A thin antenna stands out from the aft end of a hand-held spacecraft model. Its rod is 0.9 mm music wire, and this part carries the rod in its foot and shows as the antenna's thicker base.

Measure from the floor of the hole in the foot. The hole is 1.6 mm in diameter and 5.6 mm deep, in printed resin. Rod and part both stand on its floor and are glued. The antenna's pointed head begins at 27.6 mm and ends at 34 mm; keep the upper half of the rod bare.

A sleeve may catch the head's end with 2 N sideways, and nothing may stay bent. Indoors; 24 needed a year.

The snag gives 2 x 28.4 = 57 N mm at the mouth of the hole. I use half-hard C260 brass tube, 1.5 mm outside with a 0.25 mm wall. Even if it took the whole moment without help from the wire, it would see 57 x 0.75 / 0.2 = 214 MPa, against about 360 at yield.

The diameters leave 0.1 mm for glue on both sides: 1.5 in the 1.6 mm hole, and a 1 mm bore round the 0.9 mm rod. The tube is 12 mm long, so 6.4 mm shows above the foot and more than half the rod stays bare. Where the rod leaves it, the lever is down to 22 mm and the wire sees 615 MPa, which music wire springs back from.

Stock tube is cut to a stop and deburred. Both ends are plain, since the hole's floor sets the height.

CAD program (CadQuery, mm):

```python
"""Aft sleeve."""

import cadquery as cq

SLEEVE_D, SLEEVE_OUT = 1.5, 7
SLEEVE_WALL, FOOT_DEPTH = 0.25, 5  # sleeve and rod both stand on the floor of the foot's hole
SLEEVE_L = SLEEVE_OUT + FOOT_DEPTH

result = (
    cq.Workplane("XY")
    .circle(SLEEVE_D / 2)
    .circle(SLEEVE_D / 2 - SLEEVE_WALL)
    .extrude(SLEEVE_L)
)
```
